One shaft carries everything that turns in our pump motor. Stations are in mm from the front face of the front bearing, positive toward the fan.

- Magnet cup: hub from −26 to 0, bore 12, with a 4 × 4 × 16 key centred at −13. An M8 nut at −26 clamps the hub against the bearing's inner ring, at 15 N m. The shaft is held from the fan end meanwhile.
- Ball bearings: bore 15, width 11, starting at 0 and 114.
- Rotor core: bore 20, from 32 to 72, fitted from the fan end.
- Fan: hub from 137 to 153, D-shaped 12 mm bore with its flat 5 mm from the axis, then a 9 mm retaining clip.

Rated torque is 0.82 N m at 2,900 rpm. The magnetic coupling slips at an estimated 2.4 N m. Stay between −38 and 164. We make 6,000 a year.

The nut, not the torque, decides the steel. At 15 N m an M8 thread pulls 15 / (0.2 × 0.008) = 9.4 kN, or 256 MPa on its 36.6 mm². About half of the 15 N m also twists the thread, which puts 120 MPa of shear on its 6.83 mm stress diameter: √(256² + 3 × 120²) = 330 MPa together. A mild steel of 235 MPa would yield, and normalised C45, at about 305 MPa in this size, could too, so I use cold-drawn C45, at about 400 MPa. Torsion in service is small: at 2.4 N m, a 9.5 mm round below the keyway sees 14 MPa. Tightening the nut twists it with up to 15 N m, which is still only 89 MPa.

The shaft is turned, 192 mm long, and steps down both ways from a 23 mm collar. The rotor core stops against that collar on a 20.04 mm seat, a 0.04 mm shrink fit. Behind the seat the diameter drops to 19.9 mm, so the core slides freely until it reaches the seat.

The bearing journals are 15.01 mm for a light press fit, each with a shoulder. The 12 mm cup seat runs 0.3 mm into the front bearing, so the hub presses on the inner ring and never on the shaft's step.

The flat at the fan end drives the fan and also gives a grip while the nut is tightened.

The model, in OpenSCAD:

```openscad
// Shaft, built along z from its pump end (z = 0, station -35 in the brief) toward the fan.
// Sizes named ..._X are counted from further forward: the front bearing's front face, 0 in the brief, is 207 here.

$fn = 96;

NUT_SEAT_X = 181;
KEY_X = 194;
KEY_W = 4;
KEY_L = 16;
KEY_SEAT = 2.5;
BEARING_D = 15;
BEARING_W = 11;
FRONT_BEARING_X = 207;
REAR_BEARING_X = 321;
SHAFT_X = 172;
SHAFT_END_X = 364;
SHAFT_BAR = 23;
SHAFT_D = 20;
SHAFT_END_D = 12;
SHAFT_THREAD = 8;
SHRINK_FIT = 0.04;
CORE_X = 239;
CORE_L = 40;
FAN_X = 344;
FAN_HUB_L = 16;
FAN_FLAT = 5;
CLIP_D = 9;
CLIP_GROOVE = 1.2;
CHAMFER = 0.4;
eps = 0.01;

journal = BEARING_D + 0.01;
shoulder = FRONT_BEARING_X + BEARING_W;

// Diameter and end station of each step, from the pump end. The rotor slides on from the fan end, and is pressed against a collar.
shaft_steps = [
    [SHAFT_THREAD, NUT_SEAT_X + 3],
    [SHAFT_END_D - 0.01, FRONT_BEARING_X + 0.3],
    [journal, shoulder],
    [SHAFT_D, shoulder + 3],
    [SHAFT_BAR, CORE_X],
    [SHAFT_D + SHRINK_FIT, CORE_X + CORE_L + 1],
    [SHAFT_D - 0.1, REAR_BEARING_X],
    [journal, FAN_X],
    [SHAFT_END_D - 0.02, SHAFT_END_X]
];

function step_d(i) = i < 0 || i >= len(shaft_steps) ? 0 : shaft_steps[i][0];
function step_start(i) = (i == 0 ? SHAFT_X : shaft_steps[i - 1][1]) - SHAFT_X;
function step_end(i) = shaft_steps[i][1] - SHAFT_X;

// An outer corner is chamfered where the step is tall enough for it.
function has_chamfer(i, neighbour) = step_d(i) - step_d(neighbour) > 2 * CHAMFER;

function step_points(i) =
    let (r = step_d(i) / 2, a = step_start(i), b = step_end(i))
    concat(
        has_chamfer(i, i - 1) ? [[r - CHAMFER, a], [r, a + CHAMFER]] : [[r, a]],
        has_chamfer(i, i + 1) ? [[r, b - CHAMFER], [r - CHAMFER, b]] : [[r, b]]
    );

module ring(bore, d, length) {
    linear_extrude(length)
        difference() {
            circle(d = d);
            circle(d = bore);
        }
}

module make_key() {
    linear_extrude(KEY_W)
        hull()
            for (x = [-1, 1])
                translate([x * (KEY_L - KEY_W) / 2, 0])
                    circle(d = KEY_W);
}

module stepped_bar() {
    rotate_extrude()
        polygon(concat(
            [[0, 0]],
            [for (i = [0 : len(shaft_steps) - 1]) each step_points(i)],
            [[0, SHAFT_END_X - SHAFT_X]]
        ));
}

difference() {
    stepped_bar();

    // clip groove
    translate([0, 0, FAN_X + FAN_HUB_L - SHAFT_X])
        ring(CLIP_D, SHAFT_D, CLIP_GROOVE);

    // fan flat
    translate([-SHAFT_D / 2, FAN_FLAT, FAN_X - SHAFT_X])
        cube([SHAFT_D, 4, SHAFT_END_X - FAN_X + eps]);

    // key seat
    translate([0, SHAFT_END_D / 2 - KEY_SEAT, KEY_X - SHAFT_X])
        rotate([0, -90, -90])
            make_key();
}
```
